- Closes the rear of a dry underwater servo case and carries its cable gland. 600 a year.
- Datum: middle of the joint face, z to the rear, y up.
- Case body: outline 32 × 54 mm, corners R2.5, with a channel 2 mm deep along the middle of its top and bottom. Its room is 26 × 44 mm, corners R9. Four M2.5 threads, 6 mm deep, at (±12.5, ±23.5).
- Seal to the body: O-ring of 1.2 mm cord.
- Gland: enters from the top at z = 7.5, thread M10 × 1, 6 mm long, sealed by a 10 × 1 mm O-ring.
- Inside: a 23 × 41 mm circuit board with corners R7.5, whose parts reach z = 10.7. Cable cores of 1.3 mm must lie flat behind them on 0.2 mm film.
- A Ø4 post at (0, -19.7) reaches z = 4.5. The cap must fit only one way round.
- Sea water at 3 MPa outside, air inside.

The cap must hold back 3 MPa and leave room for board and cores. It is milled from 6061-T6 and anodised; lip, ring groove and joint face are cut in one set-up, so they agree.

The pocket is 12.7 mm deep, which leaves 0.5 mm beyond parts, cores and film. The end wall behind it is 2.8 mm thick over a 24 mm span: 3 × 24² / (2 × 2.8²) = 110 MPa, against about 276 MPa yield.

A 1.5 mm lip with 0.08 mm of play a side centres the cap. The groove is 0.95 mm deep and squeezes the cord 21%. It follows the room's round corners, so the screw holes stay outside the seal with 1 mm of land between.

The top wall is 6 mm thick, to give the gland its thread, with a ring seat 0.8 mm deep. A slot and a gap in the lip take the post. Turned round, the lip lands on the post and the cap stands 6 mm open.

The part in build123d (millimetres):

```python
"""Cap. Its origin is the middle of the joint face."""

from build123d import *

def mirrored(x, y):
    return [(-x, y), (x, y)]


WIDTH, HEIGHT, BODY_LENGTH, CAP_LENGTH = 32, 54, 40.5, 15.5
CORNER_R, END_CHAMFER, LEAD_IN, SEAM_BREAK = 2.5, 0.6, 0.3, 0.2
ROOM_WIDTH, ROOM_HEIGHT, ROOM_R = 26, 44, 9
ROOM_PLAY, LIP_WALL, LIP_LENGTH, CAP_WALL = 0.08, 1, 1.5, 2.8
GROOVE_OFFSET = 0.5
GROOVE_WIDTH = 1.6
GROOVE_DEPTH = 0.95
CASE_SCREW_AT = mirrored(12.5, -23.5) + mirrored(12.5, 23.5)
CASE_SCREW_CLEAR = 2.7
COUNTERBORE_D = 4.8
COUNTERBORE_DEPTH = 4.5
CAP_POCKET_DEPTH = CAP_LENGTH - CAP_WALL
KEY_POST_AT = (0, -19.7)
KEY_SLOT_D, KEY_SLOT_DEPTH, LIP_GAP = 4.6, 5, 6
GLAND_Z = 48
GLAND_THREAD = 10
GLAND_RING_D = 12.4
GLAND_RING_DEPTH = 0.8
UP, DOWN = (Align.CENTER, Align.CENTER, Align.MIN), (Align.CENTER, Align.CENTER, Align.MAX)


def room(offset=0):
    """Width, height and corner radius of the sealed room's outline, moved outward by offset."""
    return ROOM_WIDTH + 2 * offset, ROOM_HEIGHT + 2 * offset, ROOM_R + offset


def level(z, down=False):
    """A work plane at depth z, with x and y as in the piece, but y reversed if down; a shape aligned UP on it runs toward +z, or toward -z if down, and a CounterBoreHole runs the other way."""
    return Location((0, 0, z), (180, 0, 0) if down else (0, 0, 0))


def places(points, z, down=False):
    return Locations(*[Pos(x, y) * level(z, down) for x, y in points])


with BuildPart() as cap:
    with BuildSketch():
        RectangleRounded(WIDTH, HEIGHT, CORNER_R)
    extrude(amount=CAP_LENGTH)
    chamfer(cap.faces().sort_by(Axis.Z)[-1].edges(), END_CHAMFER)
    chamfer(cap.faces().sort_by(Axis.Z)[0].edges(), SEAM_BREAK)

    # Locating lip, pocket and ring groove
    with BuildSketch():
        RectangleRounded(*room(-ROOM_PLAY))
    extrude(amount=-LIP_LENGTH)
    with BuildSketch(Plane.XY.offset(-LIP_LENGTH)):
        RectangleRounded(*room(-LIP_WALL))
    extrude(amount=LIP_LENGTH + CAP_POCKET_DEPTH, mode=Mode.SUBTRACT)
    chamfer(cap.faces().sort_by(Axis.Z)[0].edges(), LEAD_IN)
    with BuildSketch():
        RectangleRounded(*room(GROOVE_OFFSET + GROOVE_WIDTH))
        RectangleRounded(*room(GROOVE_OFFSET), mode=Mode.SUBTRACT)
    extrude(amount=GROOVE_DEPTH, mode=Mode.SUBTRACT)

    # Gap in the lip and slot in the wall for the post that keys the cap
    with places([(KEY_POST_AT[0], -ROOM_HEIGHT / 2)], 0):
        Box(LIP_GAP, LIP_GAP, LIP_LENGTH, align=DOWN, mode=Mode.SUBTRACT)
    with places([KEY_POST_AT], 0):
        Cylinder(KEY_SLOT_D / 2, KEY_SLOT_DEPTH, align=UP, mode=Mode.SUBTRACT)

    with places(CASE_SCREW_AT, CAP_LENGTH):
        CounterBoreHole(CASE_SCREW_CLEAR / 2, COUNTERBORE_D / 2, COUNTERBORE_DEPTH)

    # M10 x 1 gland port with its ring seat
    with Locations(Location((0, HEIGHT / 2, GLAND_Z - BODY_LENGTH), (90, 0, 0))):
        Cylinder(GLAND_THREAD / 2, HEIGHT / 4, align=UP, mode=Mode.SUBTRACT)
        Cylinder(GLAND_RING_D / 2, GLAND_RING_DEPTH, align=UP, mode=Mode.SUBTRACT)

result = cap.part
```
